- This piece closes the pilot-air channels of a valve block and carries two small pilot valves.
- Datum: X from the block's rear end, Y from the middle, Z from this piece's underside.
- Below: a plate 60 x 20 x 5 with a rubber gasket, and 2 mm locating holes, 2.5 deep, at X 2.5 and 57, Y 0. The gasket seals on this piece's underside, within X 19 to 50.2, Y ±2, and X 33 to 41.8, Y ±7.
- Six 2.9 x 16 screws, heads 5.5 wide, at X 5.5, 30.5, 49.5, Y ±7. They pass this piece and the plate, and need 6 mm of grip below. Each carries about 52 N from the air.
- Pilots, on top at Y ±5, each 9.9 wide, X 15 to 42.3: vent port X 33.8, work port X 36.8, supply port X 39.8. Work and supply connect downward; the vent must reach open air.
- Each pilot has two 1.6 mm tapping screws at X 36.8, 3.4 to either side of its middle, reaching 3.8 below its sole.
- Pilot gasket: 6.6 x 3.6, 2 high, to be squeezed by 0.4.
- Air up to 6 bar. 5,000 a year.

The pilots cover two of the six main screws, so no head may stand proud. I make the piece 7 mm high and sink the heads by 2.6 mm. That leaves 4.4 mm under them, and the 16 mm screws reach 6.6 mm beyond the plate.

It is moulded in PBT-GF30 and parts at its underside, so both faces draw straight. Gasket seats 1.6 mm deep give the 0.4 mm squeeze. Four drafted holes, 1.3 mm at the underside, link work and supply ports to the channels.

The vent ports would be blocked by a flat top. A groove, 1.2 mm wide and 1 mm deep, leads each one into the nearest screw seat, which is open at the side. Two 1.8 mm pegs locate the piece on the plate. Pilot screw holes are 1.3 mm wide and 4.6 mm deep, so the screws don't bottom. Corings up to 4.8 mm deep lighten the underside.

The model, in CadQuery:

```python
"""Cover."""

import math
import cadquery as cq

WIDTH = 20
CORNER_R = 1
DRAFT = 0.6  # degrees, on corings, holes, nub and outer walls; seats, vent grooves and pegs are parallel
POCKET_R = 1
SEAT_PLAY = 0.2
SQUEEZE = 0.8  # what is left of the pilot gasket's height
TOP_Z = 51
BLOCK_L = 60
HOUSING_H, PLATE_H = 39, 5
COVER_Z = HOUSING_H + PLATE_H
COVER_H = TOP_Z - COVER_Z
SCREW_XS, SCREW_Y = (5.5, 30.5, 49.5), 7
SCREWS = [(x, y) for x in SCREW_XS for y in (-SCREW_Y, SCREW_Y)]
SCREW_SEAT_D = 6.2
SCREW_SINK = 2.6
SCREW_CLEAR = 3.3
NUB_X, NUB_Y, NUB_L, NUB_W, NUB_H = 44, 4.6, 3, 1.6, 1  # on top, in front of the pilot at Y 5
DOWELS, DOWEL_D, DOWEL_L = [(2.5, 0), (57, 0)], 2, 1.5
LID_POCKETS = [(5, 17.5, -2.6, 2.6), (10, 26, 3.8, 8), (42.6, 45.2, 2.8, 8), (51.3, 54.6, -2.4, 2.4), (54.2, 58, 3.6, 8)]
COVER_POCKET_DEPTH = 4.8
COVER_POCKETS = [*[(*row, COVER_POCKET_DEPTH) for row in LID_POCKETS], (43.5, 51, 2.3, 4.4, 3.4)]
COVER_TOP_POCKETS = [(19, 33.5, -2.2, 2.2, 4.6), (38.6, 41.4, -1.9, 1.9, 4.6)]  # under the pilots
AIR_D = 1.2
PAD_W = 3.6
PAD_H = 2
PILOT_X, PILOT_Y = 36.8, 5
PILOT_PORT_PITCH = 3
PILOT_SCREW_Y = 3.4
PILOT_SCREW_PILOT, PILOT_SCREW_DEPTH = 1.3, 4.6
PILOT_SCREWS = [(PILOT_X, side * PILOT_Y + y) for side in (-1, 1) for y in (-PILOT_SCREW_Y, PILOT_SCREW_Y)]
PILOT_FEED_X = PILOT_X + PILOT_PORT_PITCH


def rounded_block(length, width, radius, height, center):
    """A drafted block with rounded corners, narrowing away from its center point."""
    plan = cq.Sketch().rect(length, width).vertices().fillet(radius)
    return cq.Workplane("XY", origin=center).placeSketch(plan).extrude(height, taper=DRAFT)


def holes(points, d, z, depth):
    """Drafted holes that are d wide at their mouths at z."""
    return cq.Workplane("XY", origin=(0, 0, z)).pushPoints(points).circle(d / 2).extrude(depth, taper=DRAFT)


def pockets(rows, z, way):
    """Drafted corings from the face at z, upward (1) or downward (-1)."""
    cores = cq.Workplane("XY")
    for x0, x1, y0, y1, depth in rows:
        for a, b in sorted({(y0, y1), (-y1, -y0)}):
            center = ((x0 + x1) / 2, (a + b) / 2, z)
            cores = cores.add(rounded_block(x1 - x0, b - a, POCKET_R, way * depth, center))
    return cores.combine()


def track(a, b, width, depth):
    """A round-ended groove along a line in the cover's top."""
    dx, dy = b[0] - a[0], b[1] - a[1]
    return (
        cq.Workplane("XY", origin=((a[0] + b[0]) / 2, (a[1] + b[1]) / 2, COVER_H))
        .slot2D(math.hypot(dx, dy) + width, width, math.degrees(math.atan2(dy, dx)))
        .extrude(-depth)
    )


def cut_cover_top(cover):
    """Screw seats, gasket seats, vents and corings in the cover's top."""
    for x, y in SCREWS:
        cover = cover.cut(track((x, y), (x, 2 * y), SCREW_SEAT_D, SCREW_SINK))
    for y in (-PILOT_Y, PILOT_Y):
        cover = cover.cut(track((PILOT_X, y), (PILOT_FEED_X, y), PAD_W + SEAT_PLAY, SQUEEZE * PAD_H))
        vent = (PILOT_X - PILOT_PORT_PITCH, y), (SCREW_XS[1], y * SCREW_Y / PILOT_Y)
        cover = cover.cut(track(*vent, AIR_D, 1))
    cover = cover.cut(pockets(COVER_TOP_POCKETS, COVER_H, -1))
    return cover.cut(holes(PILOT_SCREWS, PILOT_SCREW_PILOT, COVER_H, -PILOT_SCREW_DEPTH))


def make_cover():
    cover = (
        rounded_block(BLOCK_L, WIDTH, CORNER_R, COVER_H, (BLOCK_L / 2, 0, 0))
        .faces(">Z")
        .edges()
        .chamfer(0.25)
    )
    cover = cover.union(rounded_block(NUB_L, NUB_W, 0.4, NUB_H, (NUB_X, NUB_Y, COVER_H)))
    cover = cut_cover_top(cover)
    cover = cover.cut(pockets(COVER_POCKETS, 0, 1))
    cover = cover.cut(holes(SCREWS, SCREW_CLEAR, 0, COVER_H))
    ports = [(x, y) for x in (PILOT_X, PILOT_FEED_X) for y in (-PILOT_Y, PILOT_Y)]
    cover = cover.cut(holes(ports, AIR_D + 0.1, 0, COVER_H))
    peg = (DOWEL_D - SEAT_PLAY) / 2
    pegs = (
        cq.Workplane("XY")
        .pushPoints(DOWELS)
        .circle(peg)
        .extrude(-DOWEL_L)
        .faces("<Z")
        .edges()
        .chamfer(0.3)
    )
    return cover.union(pegs)


result = make_cover()
```
